- Takes a cassette (40 long, 28 wide, 2.5 g) from a feed, holds it with its 45 degree label face level under a vertical laser, then lets it run to an outlet.
- Datum: the knee line between slide and outlet lane, at the left wall's face; x right, y rear, z up.
- Feed ledges end at z 55, x 29. Just below them, at y 47, the feed's pawl comes in to x 26.5.
- Gate: a 14 x 2 blade rises square to the slide, 7 mm above the knee, middle x 13.1.
- Outlet: a 30 degree lane down to y -56; the chute starts at x 47. A pusher comes from the left, 1.5 above the lane, and moves the cassette onto the chute.
- Left wall, 6 thick: M3 threads 24 and 52 mm up the slide, 8.5 below its face, and one in its rear edge at y 74, z 46.5.
- Floor at z -77.5, M4 thread at x 53, y -36.
- Stray laser light and soot; wiped. A wall at y -14 stops the light that the slide throws forward.
- 200 a year.

Label and base differ by 45 degrees, so a 45 degree slide levels the label, and weight moves the cassette as long as friction is under 1. The lane's 30 degrees needs less than 0.58.

One blank of 1.5 mm stainless 304 makes the ledge, slide, lane and an 8 mm lip at the bottom. With no joints there is no step to catch a cassette, and the bare steel bears soot, light and wiping.

The slide reaches 28 mm from the wall toward the feed. From 55 mm up it is 3 mm narrower, which leaves the pawl 1.5 mm. Above and below the side flange a 3 mm strip along the wall is cut away to free the flange's bend. The cassette overhangs it by 3 mm at most; its middle lies over the floor that is left, at least 22 mm wide, so it stays flat and passes over the strip's ends. Below the upper part of the lane the floor widens to x 46, 1 mm from the chute.

The gate's slot is 14.6 x 2.6, 0.3 mm round the blade. A side flange and a rear flange screw to the wall. The outlet end would hang free, so a leg with a foot carries it on the floor. The foot and cross bends are made first, then the side flange and leg.

The part in FreeCAD (millimetres):

```python
"""Slide. Ledge, 45 degree nest and 30 degree lane from one blank. Two flanges are screwed to the left wall, and the leg under the lane's exit to the floor.
The brief's datum lies at x 75, y 96.02, z 93.5 here; the axes run the same way."""

import math
import FreeCAD as App
import Part
from FreeCAD import Vector

WIDTH, DEPTH, HEIGHT = 290, 436, 345
SHEET = 1.5  # thickness of the blank; also its inside bend radius
PLINTH_TOP_Y = 38
LANE_ANGLE = 30
LANE_Z = 60
X, Y, Z = Vector(1, 0, 0), Vector(0, 1, 0), Vector(0, 0, 1)
LANE = App.Placement(Vector(0, PLINTH_TOP_Y, LANE_Z), App.Rotation(X, LANE_ANGLE))  # y runs up the lane, z stands on it
TRACK_ANGLE, KNEE_A = 45, 67
KNEE = LANE.multVec(Vector(0, KNEE_A, 0))
TRACK = App.Placement(KNEE, App.Rotation(X, TRACK_ANGLE))  # y runs up the slide, z stands on it
TRACK_X = 75
LEDGE_Z, LEDGE_Y = 148, 156
LIP_A, LIP_H, LANE_END = 2, 8, 43
SLIDE_W, SLIDE_FLANGE, SLIDE_LEG = 28, (16, 60, 13), (14, 30)  # flange: from, to, height; leg: from, to
SLIDE_PAWL_WAY = (55, 3)  # from here up the slide is so much narrower
LEDGE_FLANGE_Z, LEDGE_SCREW_Z, SLIDE_FOOT = 135, 140, 14
SLIDE_SCREWS = [(24, -8.5), (52, -8.5)]
GATE_S = 7
GATE_T = 2
GATE_W = 14
SOLENOID_AXIS = 13.1
GATE_X = TRACK_X + SOLENOID_AXIS
PLATE = 6
FOOT_H = 10
FLOOR_Z = FOOT_H + PLATE
NEST_X = TRACK_X - PLATE
NEST_BACK = 170
TOWER_REACH = 121
CLEAR = {2: 2.4, 3: 3.4, 4: 4.5, 5: 5.5}
WIDE_M4 = 4.8  # ISO 273, coarse


def yz(place, y, z=0):
    """Side view of a point that is given in the frame of the lane or the slide."""
    p = place.multVec(Vector(0, y, z))
    return p.y, p.z


def block(x0, x1, y0, y1, z0, z1, place=App.Placement()):
    """A box between two corners, in the frame of the place."""
    box = Part.makeBox(x1 - x0, y1 - y0, z1 - z0, Vector(x0, y0, z0))
    return box.transformed(place.toMatrix())


def outline(points, radii=()):
    """A polygon whose corners are rounded by the radii, one for each point."""
    points = [Vector(x, y, 0) for x, y in points]
    radii = radii or [0] * len(points)
    corners = []
    for i, (p, r) in enumerate(zip(points, radii)):
        if not r:
            corners.append((p, None, p))
            continue
        u = (points[i - 1] - p).normalize()
        v = (points[(i + 1) % len(points)] - p).normalize()
        half = u.getAngle(v) / 2
        reach = r / math.tan(half)
        middle = p + (u + v).normalize() * (r / math.sin(half) - r)
        corners.append((p + u * reach, middle, p + v * reach))
    edges = []
    for i, (start, middle, end) in enumerate(corners):
        if middle is not None:
            edges.append(Part.Arc(start, middle, end).toShape())
        edges.append(Part.LineSegment(end, corners[(i + 1) % len(corners)][0]).toShape())
    return Part.Face(Part.Wire(edges))


def bent_section(points, thick):
    """Section of a bent strip. The points run along one face, the metal lies to their left; the inside radius is the thickness."""
    path = [Vector(x, y, 0) for x, y in points]
    ways = [(b - a).normalize() for a, b in zip(path, path[1:])]
    lefts = [Z.cross(w) for w in ways]
    mitres = [lefts[0]]
    mitres += [(a + b) * (1 / (1 + a.dot(b))) for a, b in zip(lefts, lefts[1:])]
    mitres.append(lefts[-1])
    far = [p + m * thick for p, m in zip(path, mitres)]
    turns = [a.cross(b).z > 0 for a, b in zip(ways, ways[1:])]
    near_r = [0] + [2 * thick if left else thick for left in turns] + [0]
    far_r = [0] + [thick if left else 2 * thick for left in turns] + [0]
    return outline([(p.x, p.y) for p in path + far[::-1]], near_r + far_r[::-1])


def extruded(face, place, length):
    """A profile from the XY plane, extruded along its z and put in its place."""
    return face.extrude(Z * length).transformed(place.toMatrix())


def on_yz(x):
    return App.Placement(Vector(x, 0, 0), App.Rotation(Vector(1, 1, 1), 120))


def on_xz(y):
    return App.Placement(Vector(0, y, 0), App.Rotation(X, 90))


def drill(at, out, d, depth):
    """A drill that enters a face at a point, with out pointing out of the face."""
    return Part.makeCylinder(d / 2, depth, at, out * -1)


NEST_MID = NEST_X + PLATE / 2
SLIDE_HIPS = [yz(LANE, a, -4 * SHEET) for a in SLIDE_LEG]
SLIDE_FOOT_SCREW = (TOWER_REACH + SLIDE_FOOT / 2, round((SLIDE_HIPS[0][0] + SLIDE_HIPS[1][0]) / 2))

crest, back = (KNEE.y + (LEDGE_Z - KNEE.z) / math.tan(math.radians(TRACK_ANGLE)), LEDGE_Z), NEST_BACK + SHEET
side = [(back, LEDGE_FLANGE_Z), (back, LEDGE_Z), crest, (KNEE.y, KNEE.z), yz(LANE, LIP_A), yz(LANE, LIP_A, LIP_H)]
bend, relief, leg, ankle = 2 * SHEET, SHEET, TOWER_REACH - SHEET, FLOOR_Z + SLIDE_FOOT
left, right = TRACK_X + bend, TRACK_X + SLIDE_W
(s0, s1, flange_h), (a0, a1) = SLIDE_FLANGE, SLIDE_LEG
y0, y1 = SLIDE_HIPS[0][0], SLIDE_HIPS[1][0]

slide = extruded(bent_section(side, SHEET), on_yz(TRACK_X), TOWER_REACH - TRACK_X)
for x0, x1, end_y in ((0, left, LEDGE_Y), (right, WIDTH, DEPTH)):
    slide = slide.cut(block(x0, x1, LANE_END, KNEE_A + 10, -10, 10, LANE))
    slide = slide.cut(block(x0, x1, KNEE.y, end_y, 0, HEIGHT))
slide = slide.cut(block(right - SLIDE_PAWL_WAY[1], WIDTH, SLIDE_PAWL_WAY[0], DEPTH, -HEIGHT, 10, TRACK))
slide = slide.cut(block(TOWER_REACH - bend - relief, WIDTH, a0 - relief, a1 + relief, -10, 10, LANE))

for place, start, stop, section in ((TRACK, s0, s1, [(left + 1, 0), (TRACK_X, 0), (TRACK_X, -flange_h)]),
                                    (LANE, a0, a1, [(TOWER_REACH, -2 * bend), (TOWER_REACH, 0), (right, 0)])):
    slide = slide.fuse(extruded(bent_section(section, SHEET), place * on_xz(stop), stop - start))
slide = slide.fuse(extruded(outline([*SLIDE_HIPS, (y1, ankle), (y0, ankle)]), on_yz(leg), SHEET))
foot = bent_section([(leg, ankle), (leg, FLOOR_Z), (TOWER_REACH + SLIDE_FOOT, FLOOR_Z)], SHEET)
slide = slide.fuse(extruded(foot, on_xz(y1), y1 - y0))
slide = slide.fuse(block(NEST_X - 2, TRACK_X, NEST_BACK, back, LEDGE_FLANGE_Z, 2 * LEDGE_SCREW_Z - LEDGE_FLANGE_Z - 1))
slide = slide.removeSplitter()

slot_x, slot_y = (GATE_W + 0.6) / 2, (GATE_T + 0.6) / 2
slot = outline([(GATE_X - slot_x, GATE_S - slot_y), (GATE_X + slot_x, GATE_S - slot_y),
                (GATE_X + slot_x, GATE_S + slot_y), (GATE_X - slot_x, GATE_S + slot_y)], [0.3] * 4)
slide = slide.cut(extruded(slot, TRACK, -SHEET))
slide = slide.cut(drill(Vector(*SLIDE_FOOT_SCREW, FLOOR_Z + SHEET), Z, WIDE_M4, SHEET))
for at in SLIDE_SCREWS:
    slide = slide.cut(drill(Vector(TRACK_X, *yz(TRACK, *at)), X * -1, CLEAR[3], SHEET))
slide = slide.cut(drill(Vector(NEST_MID, back, LEDGE_SCREW_Z), Y, CLEAR[3], SHEET))

result = slide.removeSplitter()
Part.show(result)
```
